A tube rack has an aluminium roof 2.5 mm thick, at most 2.7 mm, with 12.6 mm holes chamfered 0.3 mm at the top, and each hole needs a lining that grips a 1.5 mL tube standing square to the roof. The tube's straight body measures 10.5 to 10.8 mm; measured from the roof's top face, the underside of its 13 mm rim stops 4.2 to 5.8 mm above, and 9 mm is free below. Tubes must not rattle, must go in and out by hand with less than 5 N, and must not bring the lining with them; it is fitted from above without tools, meets water and 70% ethanol, and 80,000 are used a year.

The lining must spring twice, once through the roof and again for each tube, so I mould it in polypropylene as one piece.

- **Flange:** 15 mm across and 1 mm thick, it rests on the roof well below the tube's rim.
- **Fingers:** three slots split the 0.7 mm skirt. They start 1.2 mm under the flange, so the fingers can bend in as the barbs pass the hole.
- **Barbs:** 13.4 mm across, they catch 0.4 mm a side. They sit 2.8 mm down, so they still spring out under a 2.7 mm roof.
- **Land:** 12.68 mm across, it is tight in the hole and stops the collar rattling, while the fingers below stand free.
- **Grip:** the bore narrows to 10.9 mm and clears every tube. Two ribs on each finger reach in to 10.45 mm, touching a 10.5 mm tube and moving 0.18 mm for a 10.8 mm one.

The slots flare at 5° so that the mould's blades shut and part cleanly.

The part in CadQuery (millimetres):

```python
"""Collar."""

from math import radians, tan
import cadquery as cq

ROOF_T = 2.5
HOLE_D = 12.6
FLANGE_D, FLANGE_T, FLANGE_R, MOUTH_R, ROOT_R = 15, 1, 0.4, 0.5, 0.3
BORE_D, SKIRT_T, SKIRT_L = 10.9, 0.7, 8
LAND_D, LAND_L, LAND_LEAD = HOLE_D + 0.08, 0.8, 0.4  # tight in the roof, while the fingers below stand free
FINGERS, SLOT_W, SLOT_FLARE = 3, 2.6, 5
SLOT_TOP = 1.2
RIB_R, RIB_TOP, RIB_LEAD, GRIP_D = 0.4, 4.2, 3, 10.45  # two ribs a finger press on tubes of 10.5 to 10.8
BARB_D, BARB_W, BARB_PLAY = HOLE_D + 0.8, 2.5, 0.3  # a square step that catches 0.4 under the thickest roof
BARB_CREST, BARB_RAMP = 0.3, 2.4
DRAFT = 0.6  # of the mouldings


def rise(run, angle):
    return run * tan(radians(angle))


MOUTH_D = BORE_D + 2 * rise(SKIRT_L + FLANGE_T, DRAFT)
SKIRT_D, SKIRT_END_D = BORE_D + 2 * (SKIRT_T + rise(SKIRT_L, DRAFT)), BORE_D + 2 * SKIRT_T


def collar_slots():
    """The slots that part the skirt into spring fingers."""
    slot_r = SLOT_W / 2
    flare = slot_r + rise(SKIRT_L - SLOT_TOP - slot_r, SLOT_FLARE)
    slot = (
        cq.Workplane("YZ")
        .moveTo(slot_r, -SLOT_TOP - slot_r)
        .threePointArc((0, -SLOT_TOP), (-slot_r, -SLOT_TOP - slot_r))
        .lineTo(-flare, -SKIRT_L)
        .lineTo(flare, -SKIRT_L)
        .close()
        .extrude(FLANGE_D / 2)
    )
    slots = slot
    for i in range(1, FINGERS):
        slots = slots.union(slot.rotate((0, 0, 0), (0, 0, 1), i * 360 / FINGERS))
    return slots.rotate((0, 0, 0), (0, 0, 1), 180)


catch_z = -ROOF_T - BARB_PLAY
neck = LAND_L + LAND_LEAD
profile = (
    cq.Sketch()
    .polygon([
        (BORE_D / 2, -SKIRT_L), (SKIRT_END_D / 2, -SKIRT_L), (SKIRT_D / 2 - rise(neck, DRAFT), -neck),
        (LAND_D / 2, -LAND_L), (LAND_D / 2, 0), (FLANGE_D / 2, 0), (FLANGE_D / 2, FLANGE_T),
        (MOUTH_D / 2, FLANGE_T), (BORE_D / 2, -SKIRT_L),
    ])
    .vertices(cq.selectors.NearestToPointSelector((MOUTH_D / 2, FLANGE_T, 0)))
    .fillet(MOUTH_R)
    .reset()
    .vertices(cq.selectors.NearestToPointSelector((FLANGE_D / 2, FLANGE_T, 0)))
    .fillet(FLANGE_R)
    .reset()
    .vertices(cq.selectors.NearestToPointSelector((LAND_D / 2, 0, 0)))
    .fillet(ROOT_R)
    .reset()
)
collar = (
    cq.Workplane("XZ")
    .placeSketch(profile)
    .revolve(360, (0, 0, 0), (0, 1, 0))
    .cut(collar_slots())
)

# A barb on each finger, its sides sloped at 45 degrees
root, crest_z = SKIRT_END_D / 2, catch_z - BARB_CREST
barb = (
    cq.Workplane("XZ")
    .polyline([(root, catch_z), (root, crest_z - BARB_RAMP), (BARB_D / 2, crest_z), (BARB_D / 2, catch_z)])
    .close()
    .revolve(360, (0, 0, 0), (0, 1, 0))
    .intersect(
        cq.Workplane("XY")
        .center(BARB_D / 2 - BARB_W / 2, 0)
        .polygon(4, 2 * BARB_W)
        .extrude(-SKIRT_L)
    )
)
for i in range(FINGERS):
    collar = collar.union(barb.rotate((0, 0, 0), (0, 0, 1), i * 360 / FINGERS))

# Grip ribs
rib = (
    cq.Workplane("XZ")
    .polyline([
        (0, -RIB_TOP), (0, -SKIRT_L), (RIB_R, -SKIRT_L),
        (RIB_R - rise(SKIRT_L - RIB_TOP - RIB_LEAD, DRAFT), -RIB_TOP - RIB_LEAD),
        (RIB_R / 4, -RIB_TOP),
    ])
    .close()
    .revolve(360, (0, 0, 0), (0, 1, 0))
    .translate((GRIP_D / 2 + RIB_R, 0, 0))
)
for i in range(2 * FINGERS):
    collar = collar.union(rib.rotate((0, 0, 0), (0, 0, 1), (90 + i * 180) / FINGERS))

result = collar
```
